This housing holds a condenser and its fan, and makes the fan draw only outside air through the fins. We need 2,000 a year. Measure forward from the fan's front face, and up and sideways from its axis.

- Fan: 0.55 kg, 120 mm square, 115 mm bore, M4 screws from behind on a 105 mm square.
- Fins: 128.2 mm wide, 203.2 mm high, 23 to 67 mm forward. Eight 9.5 mm tubes at 25.4 mm pitch cross them 45 mm forward, centred on the axis, and are expanded in place.
- Base: 108.5 mm below the axis, M4 screws from below at ±45 mm, 37 mm forward.
- Filter: 130.6 mm wide, 67 to 73.5 mm forward, drawn out downward. Its top edge leans forward to 76.1 mm, 106.9 mm up.
- Cabinet front: 82.6 mm forward, with louvres that lean inward to 78.8 mm forward; a foam strip over the housing's top and sides seals to it.
- Tank insulation: 113.4 mm above the axis.

Four walls round a fan plate make a duct, so most of the air must pass the fins. The folded corners leave narrow slits, whose leakage is to be tested. It is laser-cut and folded from 1.21 mm galvanised sheet, 133 mm wide, 217 mm high and 78 mm deep.

The plate stands 21.8 mm behind the fins. Air on its way to the 115 mm round bore can therefore come from the whole 203 mm height of the fins.

The side walls have eight 9.5 mm holes each. The tubes, expanded into them, carry the condenser without brackets.

At the mouth the floor is cut back by 13.5 mm. It ends 2.5 mm behind the filter, which can then drop out. A 6 mm lip along the top stands just ahead of the filter's leaning edge and keeps it from tipping forward.

The mouth stops 4.6 mm short of the cabinet front, which leaves 0.8 mm to the louvres. The foam strip closes the gap to the front at the top and sides. Holes of 5.4 mm take M4 clinch nuts: four for the fan, two for the base.

The model, in build123d:

```python
"""Shroud. It carries the fan on z = 0, and the condenser's tubes between its long walls.

The origin is on the fan's axis; z points forward and y up. Constants named _Y, _Z or _ZS, and SHROUD_SCREWS,
are places in the cabinet, where y points to the rear and z up.
"""

from build123d import *

T = 1.21
HEAVY = 1.52
CLINCH = {3: (4.2, 6.3, 1.5), 4: (5.4, 7.9, 2), 6: (8.7, 11, 4)}  # self-clinching nuts: hole, body, height
FOOT_H = 12
BASE_Z = FOOT_H
BIG_D = 9.5
ROWS = 8
ROW_PITCH = 25.4
CONDENSER_Y = -158
CONDENSER_Z = 122
ROW_ZS = [CONDENSER_Z + ROW_PITCH * (k - (ROWS - 1) / 2) for k in range(ROWS)]
SHROUD_W, SHROUD_Y, SHROUD_DEEP, SHROUD_Z = 133, -113, 78, BASE_Z + HEAVY
SHROUD_H, SHROUD_SCREWS = 2 * (CONDENSER_Z - SHROUD_Z), [(-45, -150), (45, -150)]
RAMP_Y = -178.5
SHROUD_LIP = 6
FAN_BORE = 115
FAN_PITCH = 105
FAN_HOLES = [(x * FAN_PITCH / 2, y * FAN_PITCH / 2) for x in (-1, 1) for y in (-1, 1)]
DOWN = (Align.CENTER, Align.CENTER, Align.MAX)
CUT = Mode.SUBTRACT


def facing(x, y, z, way):
    """A place whose z points along way."""
    turn = {"+x": (0, 90, 0), "-x": (0, -90, 0), "+y": (-90, 0, 0), "-y": (90, 0, 0), "+z": (0, 0, 0), "-z": (180, 0, 0)}
    return Location((x, y, z), turn[way])


def bent(plane, middle, t, length, radius=None):
    """Sheet t thick, bent along the line middle, and length long from the plane."""
    with BuildPart() as sheet:
        with BuildSketch(plane):
            with BuildLine():
                FilletPolyline(*middle, radius=radius or 1.5 * t)
            trace(line_width=t)
        extrude(amount=length, dir=plane.z_dir)
    return sheet.part


def channel(w, length, h, t):
    """A floor on z = 0 with two walls that run along y."""
    a = (w - t) / 2
    return bent(Plane.XZ.offset(-length / 2), [(-a, h), (-a, t / 2), (a, t / 2), (a, h)], t, length)


def holes(places, d, depth):
    with Locations(*places):
        Cylinder(d / 2, 2 * depth, mode=CUT)


depth, a, mouth = SHROUD_Y - CONDENSER_Y, (SHROUD_H - T) / 2, SHROUD_DEEP - T / 2
with BuildPart() as shroud:
    add(channel(SHROUD_W, SHROUD_H - 4 * T, SHROUD_DEEP, T))
    walls = [(-a, mouth), (-a, T / 2), (a, T / 2), (a, mouth), (SHROUD_H / 2 - SHROUD_LIP, mouth)]  # the filter's nose tucks behind the lip
    add(bent(Plane.YZ.offset(2 * T - SHROUD_W / 2), walls, T, SHROUD_W - 4 * T))
    with Locations((0, -SHROUD_H / 2, SHROUD_DEEP)):
        Box(SHROUD_W - 3 * T, 3 * T, SHROUD_DEEP - SHROUD_Y + RAMP_Y + 1, align=DOWN, mode=CUT)  # the filter passes
    holes([(0, 0)], FAN_BORE, 2 * T)
    holes([facing(0, z - CONDENSER_Z, depth, "+x") for z in ROW_ZS], BIG_D, SHROUD_W)
    holes(FAN_HOLES + [facing(x, -SHROUD_H / 2, SHROUD_Y - y, "+y") for x, y in SHROUD_SCREWS], CLINCH[4][0], T)

result = shroud.part
```
